This is the handle tube between a floor washer's body and its grip. Heights are from the tube's lower end.

The body's socket has a 26.2 mm bore and holds the lowest 130 mm. A spring clip inside the tube pushes a 6 mm pin out to the rear at 96 mm. A four-pole plug, 23.5 mm across, sits inside the lower end, and its lead runs up through the tube. The grip's stem clasps a 26 mm outside from about 365 mm upward and has room for the tube to 420 mm. A 6.2 mm plastic boss crosses the stem from side to side at 388 mm.

The hardest load is a 100 N pull across the grip, 510 mm up, with the body clamped; nothing may stay bent. The hand feels every gram here. Hands and floor water touch the surface. 300,000 a year.

The socket and the plug leave a wall of about 1.2 mm, so the question is which metal carries the load in it. The pull acts 380 mm above the socket's mouth: 38 N m over 554 mm³ is 69 MPa. 6063-T6 yields at about 170 MPa, and the tube weighs about 105 g. Steel of the same section would weigh nearly three times that, up where the hand carries it.

Drawn 26 × 1.2 mm tube needs only sawing to 415 mm, which ends it 5 mm short of the grip's limit. The inside is 23.6 mm and takes the plug.

Two drillings follow in a jig. A 6.2 mm hole goes through the rear wall only, at 96 mm, for the pin; the front wall stays whole. A 6.6 mm hole goes through both sides at 388 mm for the grip's boss, which then stops the grip from turning or pulling off. The tube is anodised last, so the edges of the holes are protected too.

CAD program (FreeCAD, mm):

```python
"""Handle tube, drawn upright about the z axis. Its lower end is at z = 530, so take 530 off z for heights along the tube; the rear is toward -y."""

import FreeCAD as App
import Part
from FreeCAD import Vector

RELEASE_Z = 626
SOCKET_Z = (526, 660)
TUBE_D, TUBE_WALL, TUBE_Y = 26, 1.2, -32
TUBE_BOTTOM, TUBE_TOP = SOCKET_Z[0] + 4, 945
STEM_SCREW = (TUBE_Y, 918)

base = Vector(0, 0, TUBE_BOTTOM)
length = TUBE_TOP - TUBE_BOTTOM
outer = Part.makeCylinder(TUBE_D / 2, length, base)
inner = Part.makeCylinder(TUBE_D / 2 - TUBE_WALL, length, base)
tube = outer.cut(inner)

release_hole = Part.makeCylinder(6.2 / 2, 20, Vector(0, 0, RELEASE_Z), Vector(0, -1, 0))
screw_hole = Part.makeCylinder(6.6 / 2, 40, Vector(-20, 0, STEM_SCREW[1]), Vector(1, 0, 0))
tube = tube.cut(release_hole).cut(screw_hole)

result = tube
Part.show(result)
```
